Drive electronics slide into a cabinet as a module, and this is the module's front. It closes the cabinet, carries the plugs and is what the fitter pulls on.

Datum: the panel's middle, and the module's lower edge. The cabinet's side walls are 217 mm apart, and modules repeat every 370 mm in height. The window behind is 164 x 335 mm, centred at a height of 182.5, with a foam strip 10 mm wide round it. Six M5 standoffs, 7.1 mm in diameter, stand 4 mm proud of the frame, 97 mm to each side, at heights of 25, 182.5 and 340.

Fit two connectors with M20 stems at heights of 290 and 240, a fuse holder with an M12 stem 42 mm to the side at 290, and a bow handle with M5 inserts 94 mm apart at 130. A sheet tray with the electronics, about 3 kg, is fixed to the back.

IP54 is required. Two a machine, 400 a year.

The module's tray hangs from this panel whenever it is out of the cabinet, and the handle pulls on it, so the panel is 3 mm DC01 although it is only a cover when closed. The same stiffness keeps the foam pressed between screws up to 194 mm apart.

It is 214 x 365 mm. That leaves 1.5 mm to each side wall and 5 mm to the next module, so a panel can be drawn out without touching its neighbours. The standoffs limit the foam's squeeze, and their 5.5 mm holes lie outside the strip. The standoffs' threads pass through the frame, so these screws are set in sealant.

The connectors have 20.5 mm holes and the fuse holder a 12.5 mm hole. All are plain, because each part brings its own nut. Two 5.5 mm holes take the handle's screws from behind. These holes lie inside the foam strip, so the screws get sealant under their heads; on the threads alone it would leave the way through the panel open.

Everything is laser-cut in one pass. The front edges are ground by 0.4 mm, as hands meet them, and the panel is powder-coated once the tray is welded on.

The part in CadQuery (millimetres):

```python
"""Module panel."""

import cadquery as cq

SKIN = 1.5
HEAVY_SHEET = 3
CLEAR = {3: 3.2, 4: 4.5, 5: 5.5, 6: 6.6, 8: 9, 10: 11, 12: 13, 16: 17}
EDGE_BREAK = 0.4  # on the cut edges that a hand meets, where a piece is too large to tumble
SWITCH_HOLE = 12.5
CABINET_W = 220
MODULE_H = 365
MODULE_SCREWS = (194, 315)
CABINET_ROOM = CABINET_W - 2 * SKIN  # between the sides
HANDLE_Z, HANDLE_SCREWS = 130, 94
POWER_SOCKET_Z = 290
SIGNAL_SOCKET_Z = 240
SOCKET_HOLE = 20.5
FUSE_Y = 42


def grid(u_span, v_span, u=0, v=0):
    """The corners of a hole pattern about (u, v); a span of 0 gives a pair."""
    return [(u + a, v + b) for a in sorted({-u_span / 2, u_span / 2}) for b in sorted({-v_span / 2, v_span / 2})]


MODULE_SPOTS = grid(*MODULE_SCREWS, v=MODULE_H / 2) + grid(MODULE_SCREWS[0], 0, v=MODULE_H / 2)

panel = (
    cq.Workplane("YZ")
    .moveTo(0, MODULE_H / 2)
    .rect(CABINET_ROOM - 3, MODULE_H)
    .extrude(HEAVY_SHEET)
    .edges("|X")
    .fillet(3)
    .faces(">X")
    .edges()
    .chamfer(EDGE_BREAK)
    .pushPoints(MODULE_SPOTS + grid(HANDLE_SCREWS, 0, v=HANDLE_Z))
    .circle(CLEAR[5] / 2)
    .cutBlind(HEAVY_SHEET)
    .pushPoints([(0, POWER_SOCKET_Z), (0, SIGNAL_SOCKET_Z)])
    .circle(SOCKET_HOLE / 2)
    .cutBlind(HEAVY_SHEET)
    .pushPoints([(FUSE_Y, POWER_SOCKET_Z)])
    .circle(SWITCH_HOLE / 2)
    .cutBlind(HEAVY_SHEET)
)

result = panel
```
